A mobile robot backs up to a docking station, and sprung pins there press on two flat contacts at its rear. Design the contact; we use 300 a year.

It mounts in a 5.5 mm hole through a 6 mm insulating plate. An M5 nut, 4.7 mm high, and a ring terminal go on behind the plate, where there is 20 mm of room. In front, the contact must reach out through a 21 mm hole in the robot's curved cover. On the contact's axis the cover's outer surface is 9.1 mm from the plate; across the hole it falls from about 10 to 8 mm. The pins have to meet the contact before they can touch the cover.

It carries 6 A at 29.2 V, and gets wiped with disinfectant.

The face has to stand proud of a sloping cover everywhere, and the surface comes up to about 10 mm from the plate. I make the head 11 mm high, so it stands 1.9 mm proud on its axis and still over 1 mm at the high edge.

A head 16 mm across gives the dock a broad target and leaves about 2.5 mm all round in the 21 mm hole.

The shank is M5 and 15 mm long. Plate and nut use 6 + 4.7 = 10.7 mm, which leaves 4.3 mm for the ring terminal. The thread starts 3 mm below the head, inside the plate, so the nut can always pull tight.

Head and shank are one turned piece of C360 brass, which conducts well and cuts cleanly. Nickel plating keeps the face from tarnishing under disinfectant.

The model, in build123d:

```python
"""Charge contact."""

from build123d import *

CONTACT_D = 16
CONTACT_HEAD = 11
CONTACT_SHANK = 15


def turned(profile):
    """The half section of a round piece, from (radius, z) points."""
    with BuildSketch(Plane.XZ) as section:
        Polygon(*profile, align=None)
    return section.sketch


CONTACT_PROFILE = [(1.9, CONTACT_SHANK), (2.5, CONTACT_SHANK - 0.6), (2.5, 0), (CONTACT_D / 2, 0), (CONTACT_D / 2, -CONTACT_HEAD)]

with BuildPart() as contact:
    revolve(turned([(0, CONTACT_SHANK), *CONTACT_PROFILE, (0, -CONTACT_HEAD)]), Axis.Z)

result = contact.part
```
